Two 18650 cells lie side by side in a plastic battery box, and at one end they must be joined in series. That joint is your part.

It sits on a partition 1.5 mm thick near its crest, slightly thicker lower down. The crest has a notch 4.3 wide in the middle; take the centre of the notch's floor as datum. The cells' axes are 9.35 to either side and 4.4 below it, and the box's floor is 13.6 below. One cell's plus tip, 6.6 across, presses straight on your part. At the other position a 7 mm coil spring is soldered to it and presses on the second cell.

Each cell pushes with 3 to 17 N toward the partition. Current reaches 4.7 A. It must go in by hand from above, before the lid, and stay put without screws. One per car, so 4,000 a year.

The part has to conduct, spring and take solder, so it is stamped from 0.3 mm brass strip and nickel plated.

A leaf 29 wide and 8.5 high lies against the partition, which takes the cells' push, so the thin metal needn't. It reaches 1.65 past the spring at the side, 0.3 above it and 1.2 below. Between the cells the current crosses 8.5 x 0.3 = 2.55 mm² over 18.7 mm, about 0.5 milliohm, so 4.7 A makes some 10 mW.

A strap 4 wide runs from the leaf through the notch and down the partition's other side. The gap inside is 1.34 for a 1.5 wall, so the clip grips by 0.16 and is simply pushed on. The strap in its notch keeps the leaf centred. Its bends have a 0.4 inside radius, more than the strip's thickness, so the brass doesn't crack, and the leaf's corners are rounded to 1.

The part in CadQuery (millimetres):

```python
"""Link contact. z points up, and the leaf is on +x, toward the cells. The origin is under the strap, 0.4 above the
centre of the notch's floor, because the strap's bends rest on the notch's edges."""

import cadquery as cq

PARTITION_T = 1.5
CONTACT_T = 0.3
CONTACT_R = 0.4
CONTACT_H = 9.5
CONTACT_HOOK = 5.5
CONTACT_GRIP = 0.16
STRAP_W = 4
LINK_W = 29
CONTACT_FACE = (PARTITION_T - CONTACT_GRIP) / 2 + CONTACT_T
width = LINK_W

gap = CONTACT_FACE - CONTACT_T
inside = (
    cq.Workplane("XY", origin=(0, 0, -CONTACT_HOOK))
    .box(2 * gap, STRAP_W, CONTACT_HOOK, centered=(True, True, False))
    .edges("|Y and >Z")
    .fillet(CONTACT_R)
)
strap = (
    cq.Workplane("XY", origin=(0, 0, -CONTACT_HOOK))
    .box(2 * CONTACT_FACE, STRAP_W, CONTACT_HOOK + CONTACT_T, centered=(True, True, False))
    .edges("|Y and >Z")
    .fillet(CONTACT_R + CONTACT_T)
    .cut(inside)
)
leaf = (
    cq.Workplane("YZ", origin=(gap, 0, -(CONTACT_H + 1) / 2))
    .rect(width, CONTACT_H - 1)
    .extrude(CONTACT_T)
    .edges("|X")
    .fillet(1)
)
clip = strap.union(leaf)

result = clip
```
